Inside a tower, a lead screw raises two vertical rods, and this part connects them to its nut. Set the origin midway between the rods at the part's mid-height; x forward, mm. The rods are tubes, 10 outside and 6.8 inside, at y ±15. Two leads, 2.5 and 2 thick, leave the left one downward through a grommet made for a 7 mm hole.

The screw's axis is at x -11, y 0. The nut's flange pushes from below; it has M3 threads at y ±8, and its 10.2 mm neck points up. It must be free to find its own centre by 0.2 a side. Force: 20 N running, 60 N at stall, up or down. A sensor flag mounts behind, facing x -20, with M3 at y 13.5, z ±4. The tower is 52.2 wide inside, its front wall at x 13.1; keys reach in from both sides at x 0, z 1. We need 600 a year.

Rods that share one guide must stay parallel, so their seats are bored in one set-up in a block of 6061, 16 mm high. Each is 10 mm across and 14 mm deep. The 2 mm left below, with a 7 mm hole, is a shoulder for the tube and a seat for the grommet. M4 set screws enter from the ends, where the keys arrive.

The bar is 50 mm wide, 1.1 mm clear of the tower on each side. A lug reaches back over the nut. It is forked, 10.6 mm wide and open to the rear, which gives the neck its 0.2 mm a side. The yoke rests on the nut's flange, so lifting force goes straight into metal. Two M3 screws in 3.4 mm holes are tightened once the nut has centred itself. They carry the downward pull, and their grip keeps the nut from turning with the lead screw, since its round neck cannot.

The lug runs to y 18 on the right for the flag's threads, and stops at y -12 on the left, clear of the leads.

CAD program (FreeCAD, mm):

```python
"""Yoke. Joins the lift rods' lower ends and takes the flag. Its fork rests on the flange of the Z nut, which centres itself before its screws are tightened."""

import math
import FreeCAD as App
import Part
from FreeCAD import Vector

UP = Vector(0, 0, 1)
DOWN = Vector(0, 0, -1)
REAR = Vector(-1, 0, 0)
RIGHT = Vector(0, 1, 0)
LEFT = Vector(0, -1, 0)
BOTH = (-1, 1)
PITCH = {2.5: 0.45, 3: 0.5, 3.5: 0.6, 4: 0.7}  # ISO metric coarse
CLEAR = {2.5: 2.9, 3: 3.4, 4: 4.5}
LEAD_IN, DRILL_POINT, TAP_RUNOUT = 0.3, 118, 3  # chamfer; degrees; pitches drilled past a thread
THREAD_L = {2.5: 7, 3: 7, 4: 10}  # blind threads in aluminium
GUIDE_D = 10
FLAG_SCREWS = [(s * 4, 5.5) for s in BOTH]
ROD_Y = 15
Z_FLAG_Y = 8
Z_SCREW_X = -11
Z_NUT_D = 10.2
Z_NUT_HOLES = 16
YOKE_H = 16
YOKE_W = 50
YOKE_BAR = (-6.5, 9)
YOKE_REAR = -20
YOKE_SEAT = 14
YOKE_LUG, YOKE_FORK, YOKE_R, YOKE_SET_Z, WIRE_HOLE = (-12, 18), Z_NUT_D + 0.4, 2.9, 1, 7
Z_NUT_SCREWS = [(Z_SCREW_X, y, YOKE_H / 2) for y in (-Z_NUT_HOLES / 2, Z_NUT_HOLES / 2)]


def facing(point, way):
    """The place at point whose z axis looks along way."""
    return App.Placement(Vector(*point), App.Rotation(Vector(0, 0, 1), way))


def span(size, middle=0):
    return middle - size / 2, middle + size / 2


def block(x, y):
    """A box of the yoke's full height, by its limits."""
    return Part.makeBox(x[1] - x[0], y[1] - y[0], YOKE_H, Vector(x[0], y[0], -YOKE_H / 2))


def plain(d, depth):
    """A drilled or bored hole with its lead-in."""
    bore = Part.makeCylinder(d / 2, depth, Vector(0, 0, -depth))
    lead = Part.makeCone(d / 2, d / 2 + LEAD_IN, LEAD_IN, Vector(0, 0, -LEAD_IN))
    return bore.fuse(lead)


def tapped(d, depth=None):
    """A blind thread, with the tap drill's run-out and point."""
    depth = depth or THREAD_L[d]
    core, floor = round(d - PITCH[d], 2) / 2, depth + TAP_RUNOUT * PITCH[d]
    point = core / math.tan(math.radians(DRILL_POINT / 2))
    drill = Part.makeCylinder(core, floor, Vector(0, 0, -floor))
    tip = Part.makeCone(0, core, point, Vector(0, 0, -floor - point))
    return plain(d, depth).multiFuse([drill, tip])


def holes(body, tool, spots, way):
    """Sinks tool at each spot of a face that looks along way."""
    for spot in spots:
        body = body.cut(tool.transformed(facing(spot, way).toMatrix()))
    return body


top = YOKE_H / 2
yoke = block(YOKE_BAR, span(YOKE_W)).fuse(block((YOKE_REAR, 0), YOKE_LUG)).removeSplitter()
corners = [
    e for e in yoke.Edges
    if abs(e.CenterOfMass.x - YOKE_BAR[0]) < 0.01
    and abs(e.CenterOfMass.y) < YOKE_W / 2 - 1
    and abs(e.CenterOfMass.z) < 0.01
]
yoke = yoke.makeFillet(YOKE_R, corners)

r = YOKE_FORK / 2
sides = Part.makePolygon([
    Vector(Z_SCREW_X, r, -top),
    Vector(YOKE_REAR, r, -top),
    Vector(YOKE_REAR, -r, -top),
    Vector(Z_SCREW_X, -r, -top),
])
end = Part.Arc(Vector(Z_SCREW_X, -r, -top), Vector(Z_SCREW_X + r, 0, -top), Vector(Z_SCREW_X, r, -top)).toShape()
fork = Part.Face(Part.Wire(sides.Edges + [end])).extrude(Vector(0, 0, YOKE_H))
yoke = yoke.cut(fork)

seats = [(0, y, top) for y in span(2 * ROD_Y)]
yoke = holes(yoke, plain(GUIDE_D, YOKE_SEAT), seats, UP)
yoke = holes(yoke, plain(WIRE_HOLE, YOKE_H), [(x, y, -top) for x, y, _ in seats], DOWN)
for s, out in zip(BOTH, (LEFT, RIGHT)):
    yoke = holes(yoke, plain(4, YOKE_W / 2 - ROD_Y), [(0, s * YOKE_W / 2, YOKE_SET_Z)], out)
yoke = holes(yoke, plain(CLEAR[3], YOKE_H), Z_NUT_SCREWS, UP)
yoke = holes(yoke, tapped(3), [(YOKE_REAR, Z_FLAG_Y + v, u) for u, v in FLAG_SCREWS], REAR)

result = yoke
Part.show(result)
```
